Body and grip of a hand gun that rinses wafers with water or dries them with nitrogen. Positions are forward and up from the tail's axis at the grip's foot.
- Tail, from below: G1/4 thread, then a 10.3 mm nose to 28 mm up, with an O-ring. An M4 set screw from behind, 5.5 mm up, bears in the relief below its thread and locks it.
- Poppet, 44 mm up, fitted from behind: its 11 mm head seats 3 mm forward. Its 6.4 mm stem has a guide ring, 7 mm outside when free, 13.5 mm ahead of the seat.
- Rear plug behind the poppet: M14 x 1.5, with an O-ring 12 x 1.5 mm.
- Trigger: 14 mm wide, on a 3 mm pin 27 mm forward, 70 mm up. It pushes the poppet back to open.
- Nozzle: M8 x 1.25, facing forward, 34 mm forward, 82 mm up.
- Blanking plug, from above: M8 x 1, with a collar 14 mm wide and 3 mm high, and an O-ring 8 x 1.5 mm under it.
- Water at 3 bar, peaks of 4; nitrogen at 2 bar.
- HF and HCl fumes, 15 to 40 °C; no bare metal against the water.
- 40 a year.

Water enters at the foot and leaves 82 mm higher, past a valve halfway. All passages are straight holes drilled from outside, so one milled block holds them without a joint. The riser, 8.5 mm forward, is drilled from the top, where a threaded port takes a blanking plug.

PTFE withstands the acids and lets the poppet slide easily. It is soft, but the stress stays low: the thinnest outer wall, 2 mm between the nozzle's thread and the trigger's slot, sees at most about 0.4 x 4 / 2 = 0.8 MPa at 4 bar.

The poppet's guide bore is 6.5 mm, which squeezes its ring. Where the riser opens, the bore is 7.2 mm, so the 7 mm ring passes that edge unhurt. The rear seal bore has a lead-in from 15.4 mm, wider than its 15 mm ring.

A 14.4 mm slot under the head guides the trigger; its pin is pressed into a 2.9 mm hole. Outer edges are rounded for the hand.

CAD program (CadQuery, mm):

```python
"""Gun body. From the tail to the poppet's chamber, past the seat, up the riser and out at the muzzle."""

import math
import cadquery as cq


class Area:
    """A rectangle: (x, z) on a piece that faces forward, (y, z) on one that faces sideways."""

    def __init__(self, u0, u1, v0, v1):
        self.u0, self.u1, self.v0, self.v1 = u0, u1, v0, v1
        self.w, self.h = u1 - u0, v1 - v0
        self.u, self.v = (u0 + u1) / 2, (v0 + v1) / 2


class Thread:
    """Runs from its mouth."""

    def __init__(self, d, pitch, length):
        self.d, self.length = d, length
        self.core = round(d - pitch, 1)


class Bore:
    def __init__(self, d, depth):
        self.d, self.depth = d, depth


PIN_GRIP = 0.1  # interference of steel pins in plastics
LEAD_IN = 1  # on ends that a seal or a close fit passes
BLANK_COLLAR = (14, 3)  # a blanking plug
BLANK_RECESS = (11, 1.2)
G_QUARTER = (13.16, 1.337)
GRIP, GUN_T, GUN_EDGE, GUN_TOP, MUZZLE_Y, BARREL_Z = Area(-19, 15, 0, 66), 26, 2, 96, -34, 82
POPPET_Z = 44
POPPET_SEAT = -3
POPPET_GUIDE = 6.5
SEAT_MOUTH = 9.2
GUN_PASSAGE = 5.2
# the tail's screw bears in its thread's relief, so that the hose can't turn it out
GUN_INLET, GUN_MUZZLE, GUN_CHAMBER, TAIL_LOCK = (
    Thread(*G_QUARTER, 19.5), Thread(8, 1.25, 20), Thread(14, 1.5, 11.5), Thread(4, 0.7, 10))
TAIL_LOCK_Z = 5.5
RISER_Y = -8.5
TAIL_GLAND_Z = 21.5
TAIL_GLAND = Bore(10.5, 8.5)
GUN_THROAT = Bore(7.2, 8.6)  # lets the guide ring past the riser
PLUG_GLAND = Bore(14.4, 3.7)
GLAND_MOUTH, GLAND_LEAD, GLAND_EDGE = 15.4, 20, 0.3  # lead-in to ISO 3601-2, wider than the ring: diameter, degrees a side, radius of both edges
TRIGGER_PIN = (0, -27, 70)
TRIGGER_T, TRIGGER_EDGE, TRIGGER_HEAD, TRIGGER_PIN_D = 14, 1.5, 6, 3
TRIGGER_SLOT = Area(-TRIGGER_T / 2 - 0.2, TRIGGER_T / 2 + 0.2, GRIP.v1 - 10, TRIGGER_PIN[2] + TRIGGER_HEAD)
GUN_RISER = Thread(8, 1, 7.5)


def cone_depth(mouth, d, angle):
    """Depth over which a countersink narrows from mouth to d."""
    return (mouth - d) / 2 / math.tan(math.radians(angle / 2))


body = (
    cq.Workplane("YZ")
    .workplane(offset=-GUN_T / 2)
    .polyline([(GRIP.u0, 0), (GRIP.u1, 0), (GRIP.u1, GRIP.v1 - 6), (30, GRIP.v1 + 4), (30, GUN_TOP),
               (MUZZLE_Y, GUN_TOP), (MUZZLE_Y, GRIP.v1 - 1), (GRIP.u0, GRIP.v1 - 1)])
    .close()
    .extrude(GUN_T)
    .edges("|X").fillet(4.5)
    .faces("|X").edges().fillet(GUN_EDGE)
)

trigger_slot = (
    cq.Workplane("XZ", origin=(TRIGGER_SLOT.u, GRIP.u0, TRIGGER_SLOT.v))
    .rect(TRIGGER_SLOT.w, TRIGGER_SLOT.h)
    .extrude(GRIP.u0 - MUZZLE_Y)
    .edges("|Y").fillet(TRIGGER_EDGE + 0.1)
)
trigger_pin = (
    cq.Workplane("YZ", origin=TRIGGER_PIN)
    .circle((TRIGGER_PIN_D - PIN_GRIP) / 2)
    .extrude(GUN_T / 2, both=True)
)

# Chamber, seat, throat and poppet guide, as (radius, y)
back = GRIP.u1
throat_end = POPPET_SEAT - GUN_THROAT.depth
chamber = (
    cq.Workplane("XY", origin=(0, 0, POPPET_Z))
    .polyline([
        (0, back),
        (GLAND_MOUTH / 2, back),
        (PLUG_GLAND.d / 2, back - cone_depth(GLAND_MOUTH, PLUG_GLAND.d, 2 * GLAND_LEAD)),
        (PLUG_GLAND.d / 2, back - PLUG_GLAND.depth),
        (GUN_CHAMBER.d / 2, back - PLUG_GLAND.depth),
        (GUN_CHAMBER.d / 2, back - GUN_CHAMBER.length),
        (GUN_CHAMBER.core / 2, back - GUN_CHAMBER.length),
        (GUN_CHAMBER.core / 2, POPPET_SEAT),
        (SEAT_MOUTH / 2, POPPET_SEAT),
        (GUN_THROAT.d / 2, POPPET_SEAT - cone_depth(SEAT_MOUTH, GUN_THROAT.d, 90)),
        (GUN_THROAT.d / 2, throat_end),
        (POPPET_GUIDE / 2, throat_end - cone_depth(GUN_THROAT.d, POPPET_GUIDE, 118)),
        (POPPET_GUIDE / 2, GRIP.u0),
        (0, GRIP.u0),
    ])
    .close()
    .revolve(360, (0, 0), (0, 1))
)

# Inlet thread, tail gland and passage, as (radius, z)
gland_mouth = TAIL_GLAND.d + LEAD_IN
inlet = (
    cq.Workplane("XZ")
    .polyline([
        (0, 0),
        (GUN_INLET.d / 2, 0),
        (GUN_INLET.d / 2, GUN_INLET.length),
        (GUN_INLET.core / 2, GUN_INLET.length),
        (GUN_INLET.core / 2, TAIL_GLAND_Z),
        (gland_mouth / 2, TAIL_GLAND_Z),
        (TAIL_GLAND.d / 2, TAIL_GLAND_Z + cone_depth(gland_mouth, TAIL_GLAND.d, 60)),
        (TAIL_GLAND.d / 2, TAIL_GLAND_Z + TAIL_GLAND.depth),
        (GUN_PASSAGE / 2, TAIL_GLAND_Z + TAIL_GLAND.depth),
        (GUN_PASSAGE / 2, POPPET_Z - 5),
        (0, POPPET_Z - 5),
    ])
    .close()
    .revolve(360, (0, 0), (0, 1))
)
tail_lock = (
    cq.Workplane("XZ", origin=(0, GRIP.u1, TAIL_LOCK_Z))
    .circle(TAIL_LOCK.d / 2)
    .extrude(TAIL_LOCK.length)
)

# Muzzle thread and passage, as (y, radius)
muzzle = (
    cq.Workplane("YZ", origin=(0, 0, BARREL_Z))
    .polyline([
        (MUZZLE_Y, 0),
        (MUZZLE_Y, GUN_MUZZLE.d / 2),
        (MUZZLE_Y + GUN_MUZZLE.length, GUN_MUZZLE.d / 2),
        (MUZZLE_Y + GUN_MUZZLE.length, GUN_PASSAGE / 2),
        (RISER_Y, GUN_PASSAGE / 2),
        (RISER_Y, 0),
    ])
    .close()
    .revolve(360, (0, 0), (1, 0))
)

# Counterbore, O-ring recess and thread for a blanking plug, then the riser, as (radius, z)
(collar, high), (recess, deep) = BLANK_COLLAR, BLANK_RECESS
seat = GUN_TOP - high
floor = seat - deep
riser = (
    cq.Workplane("YZ", origin=(0, RISER_Y, 0))
    .polyline([
        (0, GUN_TOP),
        ((collar + 0.5) / 2, GUN_TOP),
        ((collar + 0.5) / 2, seat),
        (recess / 2, seat),
        (recess / 2, floor),
        (GUN_RISER.d / 2, floor),
        (GUN_RISER.d / 2, floor - GUN_RISER.length),
        (GUN_PASSAGE / 2, floor - GUN_RISER.length),
        (GUN_PASSAGE / 2, POPPET_Z + 2),
        (0, POPPET_Z + 2),
    ])
    .close()
    .revolve(360, (0, 0), (0, 1))
)

body = (
    body.cut(trigger_slot)
    .cut(trigger_pin)
    .cut(chamber)
    .cut(inlet)
    .cut(muzzle)
    .cut(riser)
    .cut(tail_lock)
)

# Both edges of the plug gland's lead-in
result = body.faces("%CONE").faces(">Y").edges("%CIRCLE").fillet(GLAND_EDGE)
```
